The post of a robot's display stand needs a foot that can be unbolted from the deck for transport. The deck is a flat 10 mm plate with eight M8 threads on a 122 mm circle; the post ends in a steel tube 60 mm outside, braced by four upright ribs that reach 58 mm from its axis, 90° apart, all to be welded on. The robot hangs ahead of the post and bends its foot with 96 N m at rest and about three times that over a door sill; 20 are needed a year, for indoor use.

At three times the resting load the foot sees about 290 N m. Over eight bolts on a 122 mm circle, the worst bolt carries 4 × 290/(8 × 0.122) = 1.2 kN, little for M8.

I cut a 146 mm disc from 10 mm S235, which welds without special care and needs only the laser. The 9 mm holes leave 7.5 mm of metal to the edge.

The bolt pattern is turned by 22.5°, so that every bolt lies between two ribs. The nearest head, 14 mm across, clears a 6 mm rib by 13 mm, and a key reaches it from above. With a bolt in line with each rib, the head would foul the rib's end. The middle has a 30 mm hole. The disc is powder-coated with the post after welding.

CAD program (OpenSCAD, mm):

```openscad
// Post flange.

$fn = 96;

PLATE_T = 10;
FLANGE_D = 146;
BORE_D = 30;

// Bolts
BOLT_COUNT = 8;
BOLT_CIRCLE = 122;
BOLT_CLEAR = 9;  // M8

eps = 0.01;

module holes(d) {
    translate([0, 0, -eps])
        cylinder(h = PLATE_T + 2 * eps, d = d);
}

difference() {
    cylinder(h = PLATE_T, d = FLANGE_D, $fn = 192);

    holes(BORE_D);

    for (k = [0 : BOLT_COUNT - 1])
        rotate([0, 0, (k + 0.5) * 360 / BOLT_COUNT])
            translate([BOLT_CIRCLE / 2, 0, 0])
                holes(BOLT_CLEAR);
}
```
